Please design the former on which a heating ribbon is wound, for flat strips that heat an oven's walls. An oven has 14, so we need 28,000 a year.

The ribbon is 2.2 m long, 0.1 thick and, by wall, 0.4 to 2.8 wide. It reaches 400 °C and carries up to 126 V.

Datum: x along the strip, from the middle of the wall; y across it, from midway between the two ribs.
- Earthed studs pass through at x = −64, 8 and 80, y = 0. Their flanges are 6.5 across. Keep the ribbon 2.5 or more away from them.
- Both ends of the ribbon finish on the upper face, under terminal bolts at x = 96, y = ±15, with heads 5.5 across flats. Leave room under these.
- The strip lies between ribs 82 apart, and may reach 115 from the centre either way.

Further insulating sheets lie over and under it.

Mica bears 400 °C and insulates. A sheet 0.5 thick keeps the strip thin, and a steel-rule die cuts outline, notches and holes at one stroke.

The card is 210 × 72, from x = −100 to 110. The ribbon is doubled and both halves are wound from the far end, so that both tails arrive at the terminals. An eye of 3 × 26 near x = −93 anchors its middle. A small eye at x = 83.5 lets the lower tail up.

Each edge has 17 notches, 4 wide and 5 deep, at a pitch of 8. The 32 runs between them, about 63 long, take 2.0 m; the rest is bends and tails. Beside the first two studs a notch is left out on either side, so the winding opens round them. The widest ribbon then passes 3.1 from a stud's flange.

The stud holes are 7.2, and the holes under the terminals 7.

The part in CadQuery (millimetres):

```python
"""Heater card. The winding's former: a notch in both edges for each turn, an eye that anchors the ribbon, one that lets its lower tail up, and room under the poles."""

import cadquery as cq

HEATER_ENDS = (-100, 110)
HEATER_W = 72
MICA = 0.5
STUD_X = (-64, 8, 80)
STUD_HOLE = 7.2
HEATER_STUDS = [(x, 0) for x in STUD_X]  # the last stands between the winding and the terminal block
FIRST_TURN, LAST_TURN, TURN_PITCH, TURN_NOTCH, TURN_REACH = -88, 72, 8, 4, 31
WINDING = [x for x in range(FIRST_TURN, LAST_TURN + 1, TURN_PITCH) if all(abs(x - stud) != TURN_PITCH for stud in STUD_X[:-1])]  # it opens round the studs
BIGHT_X, EYE_W, EYE_L, TAIL_EYE_X = FIRST_TURN - TURN_PITCH / 2, 3, 26, 85  # eyes in the card, for the ribbon's middle and its lower tail
BLOCK_X = 96
POLE_SPAN = 30
POLE_HOLE = 7
POLES = [(BLOCK_X, side * POLE_SPAN / 2) for side in (-1, 1)]


def make_heater_backing():
    """Mica between the winding and the vessel."""
    return (
        cq.Workplane("XY")
        .center(sum(HEATER_ENDS) / 2, 0)
        .rect(HEATER_ENDS[1] - HEATER_ENDS[0], HEATER_W)
        .extrude(MICA)
        .edges("|Z")
        .fillet(3)
        .faces(">Z")
        .workplane(origin=(0, 0, 0))
        .pushPoints(HEATER_STUDS)
        .hole(STUD_HOLE)
    )


def make_heater_cover():
    return (
        make_heater_backing()
        .faces(">Z")
        .workplane(origin=(0, 0, 0))
        .pushPoints(POLES)
        .hole(POLE_HOLE)
    )


card = (
    make_heater_cover()
    .faces(">Z")
    .workplane(origin=(0, 0, 0))
    .pushPoints([(x, side * HEATER_W / 2) for x in WINDING for side in (-1, 1)])
    .rect(TURN_NOTCH, HEATER_W - 2 * TURN_REACH)
    .cutThruAll()
    .faces(">Z")
    .workplane(origin=(0, 0, 0))
    .pushPoints([(BIGHT_X - EYE_W / 2, 0)])
    .rect(EYE_W, EYE_L)
    .cutThruAll()
    .faces(">Z")
    .workplane(origin=(0, 0, 0))
    .pushPoints([(TAIL_EYE_X - EYE_W / 2, POLE_SPAN / 2)])
    .rect(EYE_W, TURN_NOTCH)
    .cutThruAll()
)

result = card
```
